This part ties the two side beams of a lift cart's base together and carries the lift's two fixed pivots. Datum: the pivot axis (x, positive toward the near end of the cart), the cart's middle line (y) and the beams' underside (z).

- Beams: 200 wide, inner faces at y ±790; they sit on this part and end at x +135 against a plate.
- Pivot blocks at y ±681.5, on welded seats: M20 screws at x ±90, 10 mm dowels at x ±118. Each presses down with up to 50 kN.
- Bumper links: one M20 screw each at x +15, y ±1,025.
- M6 screws: x ±54, y 745.5; x +95, y 160, 300, 350 and 490; x -105, y -522 and -578.
- Room: x down to -240, y to ±1,080; the floor is 60 below, of which 25 stays free.
- 12 a year.

Each pivot presses down 108.5 mm inside a beam's wall, so the plate bends between the beams: 50 kN x 108.5 mm = 5.4 kN m. I use S355, 30 thick and 290 wide. At the row of screw and dowel holes 230 mm of width is left, and the stress is about 157 MPa with the edges taken as free to turn.

At 2,120 long it runs 70 past each beam, which gives the bumper links' screws their threads. The 30 thickness also gives the M20 threads one and a half diameters, and leaves 30 to the floor.

For 12 a year it is flame-cut to a plain rectangle. The holes are drilled and tapped only after the base is welded, so weld shrinkage does not move them, and the dowel holes wait until the blocks have found their place. The M6 threads are blind, 18 deep.

The model, in FreeCAD:

```python
"""Pivot plate. The origin is the middle of its underside: the pivot axis lies at x = 10, the beams' underside at z = 30."""

import math
import FreeCAD as App
import Part
from FreeCAD import Vector

SIDES = (-1, 1)
PITCH = {4: 0.7, 5: 0.8, 6: 1, 10: 1.5, 12: 1.75, 16: 2, 20: 2.5, 24: 3}
ARM_T = 50
INNER_Y = 600
FIXED_X = 1105
END_PROUD = 3
END_BOSS_L = ARM_T + END_PROUD
END_FLANGE_T = 3
SIDE_PLAY = 0.5
ROLLER_W = 50
END_BUSH_L = END_FLANGE_T + ROLLER_W + SIDE_PLAY
JOURNAL_L = END_BUSH_L + 2 * SIDE_PLAY
ROLLER_MID = SIDE_PLAY + END_FLANGE_T + ROLLER_W / 2  # from the lift arm's pin boss to the middle of a pivot block
KEEPER_T = 12
BLOCK_BOLT_X = 90
DOWEL = 10
DOWEL_X = 118
BASE_BLOCK_Y = INNER_Y + END_BOSS_L + ROLLER_MID
RAIL_X = (-1465, 1375)
CHEEK_T = 40
CHEEK_A = 75
BEAM_PLATE_T = 20
SOLE_T = 30
SOLE_EDGE = 1060
BEAM_TO = RAIL_X[1] - CHEEK_A - CHEEK_T - BEAM_PLATE_T
PIVOT_PLATE_W = 290
FRONT_BAR_X = -400
PIVOT_PLATE_X = BEAM_TO - PIVOT_PLATE_W / 2
LINK_X = (FRONT_BAR_X, 1120)
LINK_Y = 1025
BLEED_Y = -550
BLEED_PITCH = 24
BLEED_CLIP_X = 1000
BLEED_CLIP_LEG = 16
HUB_X = 1200
HUB_Y = (420, 230)
HUB_SCREW = 70
ENCODER_L = 34
ENCODER_GAP = 7
TETHER_H = 8
ANGLE_T = 5
ANGLE_SCREW = (54, 28)
ENCODER_Y = INNER_Y + END_BOSS_L + JOURNAL_L + KEEPER_T  # outer face of the keeper plate over the pivot pin's end at +y, where the lift's encoder sits
ENCODER_BACK = ENCODER_GAP + ENCODER_L + TETHER_H
ANGLE_Y = ENCODER_Y + ENCODER_BACK + ANGLE_T


def hole(d, depth, top):
    return Part.makeCylinder(d / 2, depth, top - Vector(0, 0, depth))


def tapped(size, depth, top):
    """A blind thread, with the core hole that runs on under it."""
    return hole(size, depth, top).fuse(hole(core(size), core_depth(size, depth), top))


def core(size):
    return round(size - PITCH[size] - 0.01, 1)


def core_depth(size, depth):
    return depth + math.ceil(3 * PITCH[size])


def flat(length, width, thickness, holes=()):
    """A plate on z = 0; holes: (diameter, places)."""
    plate = Part.makeBox(length, width, thickness, Vector(-length / 2, -width / 2, 0))
    for d, places in holes:
        plate = plate.cut([hole(d, thickness, Vector(x, y, thickness)) for x, y in places])
    return plate


ANGLE_FOOT_HOLES = [(FIXED_X + i * ANGLE_SCREW[0], ANGLE_Y - ANGLE_SCREW[1]) for i in SIDES]
PIVOT_PLATE_HOLES = [(FIXED_X + i * BLOCK_BOLT_X - PIVOT_PLATE_X, s * BASE_BLOCK_Y) for s in SIDES for i in SIDES] + [(LINK_X[1] - PIVOT_PLATE_X, s * LINK_Y) for s in SIDES]
PIVOT_PLATE_DOWELS = [(FIXED_X + i * DOWEL_X - PIVOT_PLATE_X, s * BASE_BLOCK_Y) for s in SIDES for i in SIDES]
HUB_HOLES = [(HUB_X, y + i * HUB_SCREW) for y in HUB_Y for i in SIDES]
BLEED_CLIP_HOLES = [(BLEED_CLIP_X, BLEED_Y + i * (BLEED_PITCH / 2 + BLEED_CLIP_LEG)) for i in SIDES]
PIVOT_PLATE_TAPS = [(x - PIVOT_PLATE_X, y) for x, y in ANGLE_FOOT_HOLES + HUB_HOLES + BLEED_CLIP_HOLES]
SMALL_TAP = 18

plate = flat(PIVOT_PLATE_W, 2 * SOLE_EDGE, SOLE_T, [(20, PIVOT_PLATE_HOLES), (DOWEL, PIVOT_PLATE_DOWELS)])
plate = plate.cut([tapped(6, SMALL_TAP, Vector(x, y, SOLE_T)) for x, y in PIVOT_PLATE_TAPS])  # encoder bracket, sensor hubs and pipe clips

result = plate.removeSplitter()
Part.show(result)
```
